Spray mist leaves the dicing saw through a PVC socket in the right side of the cabinet. Design the part that holds this socket on the frame.

Datum is the top of the floor rail, a 50 mm square tube with 3 mm walls that runs front to back. It takes M5 screws in rivet nuts, set flush in its top. The socket's axis is level, square to the rail and 115.5 mm above it. The socket has a 68 mm shoulder, which must be stopped 6 mm inboard of the rail's outer face. Inboard of the shoulder it is 63 mm across and 34 mm long, and a hose of 66 mm outside diameter is pushed onto it and clipped.

The part carries the socket, its share of the 420 g hose, and the push and pull of a hand fitting the plant's duct from outside. The place is dry, at 20 to 25 °C. We build 120 saws a year, with one of these in each.

A plate standing on the rail can stop the shoulder directly, so this is an L of 3 mm DC01, laser-cut, bent once and powder coated.

With 0.08 mm of powder on each side, a 63.2 mm hole would leave the 63 mm socket only 0.04 mm, which the tolerances of laser and socket use up. The hole is therefore 64 mm, which still leaves the shoulder 2 mm of rim all round. The 68 mm shoulder lands on its rim, and the hose pushed on from behind traps the plate. The upright is 110 mm wide and 170.5 mm high, which leaves 23 mm of metal beside and above the hole.

The 34 mm foot lies on the flat of the rail. Its two M5 screws are 90 mm apart, so a driver reaches them from above on either side of the 66 mm hose. The weakest section runs through their holes. A hand pushing a tight duct home can reach 100 N, which in 2 mm sheet would give 100 × 114.5 / (99 × 2² / 6) = 173 MPa there. That is above DC01's yield of at least 140 MPa, and the foot might stay bent. In 3 mm sheet the same push gives 100 × 114 / (99 × 3² / 6) = 77 MPa, and the upright still leaves the hose 31 mm of the socket to grip.

The model, in CadQuery:

```python
"""Exhaust bracket."""

import cadquery as cq

BOTH = (-1, 1)
CLEAR = {3: 3.4, 4: 4.5, 5: 5.5, 6: 6.6, 8: 9, 10: 11, 12: 13.5}
WIDTH = 810
SIDE = WIDTH / 2
SHEET = 1.5
BRACKET_T = 3  # 2 would yield under a 100 N push
SKIRT_Z = 92
PANEL_RETURN = 20
EXHAUST_Z = 271
EXHAUST_D = 63
TUBE = 50
FOOT_PLATE = 12
FRAME_X = SIDE - PANEL_RETURN
PLATE_Z = SKIRT_Z + SHEET
FRAME_Z = PLATE_Z + FOOT_PLATE
POST_X = FRAME_X - TUBE / 2
PAN_Z = FRAME_Z + TUBE

bore_z = EXHAUST_Z - PAN_Z
top = bore_z + 55
bend = 2 * BRACKET_T  # outside radius

# A sheet bent once, with its foot toward -x
sheet = (
    cq.Workplane("XZ")
    .moveTo(-34, 0)
    .lineTo(-bend, 0)
    .tangentArcPoint((0, bend), relative=False)
    .lineTo(0, top)
    .lineTo(-BRACKET_T, top)
    .lineTo(-BRACKET_T, bend)
    .tangentArcPoint((-bend, BRACKET_T), relative=False)
    .lineTo(-34, BRACKET_T)
    .close()
    .extrude(110 / 2, both=True)
)

# Exhaust bore, with room for powder and tolerances
exhaust = (
    cq.Workplane("YZ")
    .center(0, bore_z)
    .circle((EXHAUST_D + 1) / 2)
    .extrude(2 * BRACKET_T, both=True)
)

# Clearance holes for the M5 screws into the floor rail
screws = (
    cq.Workplane("XY")
    .pushPoints([(POST_X - (FRAME_X - 6), s * 45) for s in BOTH])
    .circle(CLEAR[5] / 2)
    .extrude(BRACKET_T)
)

result = sheet.cut(exhaust).cut(screws)
```
